Each pole of a circuit breaker has a small screw that sets its overload trip. It is turned with a key through a hole in the closed cover. After setting, the hole must be closed for good, so that nobody alters the trip and nothing reaches the live screw.

- Hole: 3 mm in diameter, straight, through a wall 3.6 mm thick.
- The setting screw ends 4.7 mm behind the wall's outer face and must stay free to move.
- The outer face is flat and stands in a terminal bay, beside a live cable lug.
- No working load; service at -25 to 70 °C.
- Three per breaker: 600,000 a year.

A permanent seal for a plain round hole can be a headed plug, glued in. It is injection moulded in flame-retardant, glass-filled PA6, since it sits between a live lug and a live screw.

The shank is 2.94 mm in diameter, so 0.03 mm per side is left for the glue. Its 2.8 mm length gives the joint most of the wall yet ends 0.8 mm inside it. The plug therefore cannot touch the setting screw, which is about 1.9 mm further in. A 0.4 mm chamfer leads the tip into the hole.

The head is 4.6 mm across and laps the rim by 0.8 mm all round. It stops the plug at the right depth and covers the joint. It is only 0.9 mm high, with a sloping edge that gives a tool little to grip.

CAD program (build123d, mm):

```python
"""Calibration plug."""

from math import copysign
from build123d import *

KEY_HOLE = 3
DRAFT = 0.6
DOWN = (Align.CENTER, Align.CENTER, Align.MAX)


def boss(d, z0, z1, points=((0, 0),), mode=Mode.ADD, draft=DRAFT):
    """Drafted bosses or cored holes: to size at z0, narrower toward z1."""
    way = copysign(1, z1 - z0)
    with BuildSketch(Plane((0, 0, z0), (1, 0, 0), (0, 0, way))) as plan:
        with Locations([(x, way * y) for x, y in points]):
            Circle(d / 2)
    return extrude(plan.sketch, abs(z1 - z0), taper=draft, mode=mode)


with BuildPart() as plug:
    Cylinder((KEY_HOLE - 0.06) / 2, 2.8, align=DOWN)
    chamfer(plug.edges().sort_by(Axis.Z)[0], 0.4)
    boss(KEY_HOLE + 1.6, 0, 0.9, draft=5)

result = plug.part
```
